Job: house the rotary spool that lets a bending ram's oil back to its tank. Pressure reaches 300 bar.

Datum: the spool's vertical axis, level with the pressure port; y points away from the cylinder. The cylinder's flat is at y = -10. It has a pressure port at z = 0, a drain port at z = 10, both 4 mm, and M4 threads at x = ±8.5, z = ±16.

The spool is 10 mm across, with O-rings at z = -8 and 20. Its shoulder lies at z = 26.1. Below, a 5 mm cross pin, 28 mm long, has its top at z = -30.3 and must be stopped after a 75° swing. Two 5 mm spring pins do that. They hang from this part at radius 12, at 62.1° and 117.9° from x toward y, and also take a return spring's 0.7 N m.

Outdoor use, 3,000 a year.

The spool's shoulder and cross pin bracket the case, so it is 56 mm high, from z = -30 to 26, with a few tenths of play. It is milled from 42CrMo4 flat bar and drilled from three sides. The spool's bore is honed, because a close fit is what holds back 300 bar between the two ports.

The ports are straight 4 mm holes. Each has an 8 mm O-ring seat in the mounting face, 1.15 mm deep. At full pressure a seat pushes the case off with 1.5 kN, which four M4 screws hold.

The case is 25 mm wide. The 4.5 mm screw holes pass only 1.25 mm from the spool's bore. That is acceptable because they cross it at z = ±16, where it sees no more than drain pressure.

It is 29 mm thick, which leaves solid metal round the stop pins' holes, 9 mm deep from below. Blackening gives light rust protection.

CAD program (CadQuery, mm):

```python
"""Valve case."""

import math
import cadquery as cq


def polar(radius, *angles):
    return [(radius * math.cos(math.radians(a)), radius * math.sin(math.radians(a))) for a in angles]


ORING_SEAT, ORING_DEEP = 8, 1.15  # O-ring 5 x 1.5 in a face
RETURN_PORT = 4
VALVE_Y = 51
VALVE_PAD = 41
VALVE_W, VALVE_T, VALVE_LOW, VALVE_TOP = 25, 29, -30, 26
VALVE_SCREWS = [(x, z) for x in (-8.5, 8.5) for z in (-16, 16)]
TANK_PORT = (34.5, 10)
VALVE_PORTS = [(0, 0), (0, TANK_PORT[1])]
SPOOL_D = 10
SWING = 75
PIN_D, STOP_R, STOP_DEEP = 5, 12, 8
CROSS_PIN_TURN = SWING / 2
STOP_TURN = CROSS_PIN_TURN + math.degrees(math.asin(PIN_D / STOP_R))
STOP_PINS = polar(STOP_R, STOP_TURN, 180 - STOP_TURN)

face = VALVE_PAD - VALVE_Y
case = (
    cq.Workplane("XY", origin=(0, face + VALVE_T / 2, VALVE_LOW))
    .box(VALVE_W, VALVE_T, VALVE_TOP - VALVE_LOW, centered=(True, True, False))
    .copyWorkplane(cq.Workplane("XY", origin=(0, 0, VALVE_TOP)))
    .hole(SPOOL_D)
    .edges("%CIRCLE")
    .chamfer(0.6)
)
case = (
    case.copyWorkplane(cq.Workplane("XZ", origin=(0, face, 0)))
    .pushPoints(VALVE_SCREWS)
    .hole(4.5)
    .pushPoints(VALVE_PORTS)
    .cboreHole(RETURN_PORT, ORING_SEAT, ORING_DEEP, depth=-face)
)
case = (
    case.copyWorkplane(cq.Workplane("XY", origin=(0, 0, VALVE_LOW)))
    .pushPoints(STOP_PINS)
    .circle(PIN_D / 2)
    .cutBlind(STOP_DEEP + 1)
)

result = case
```
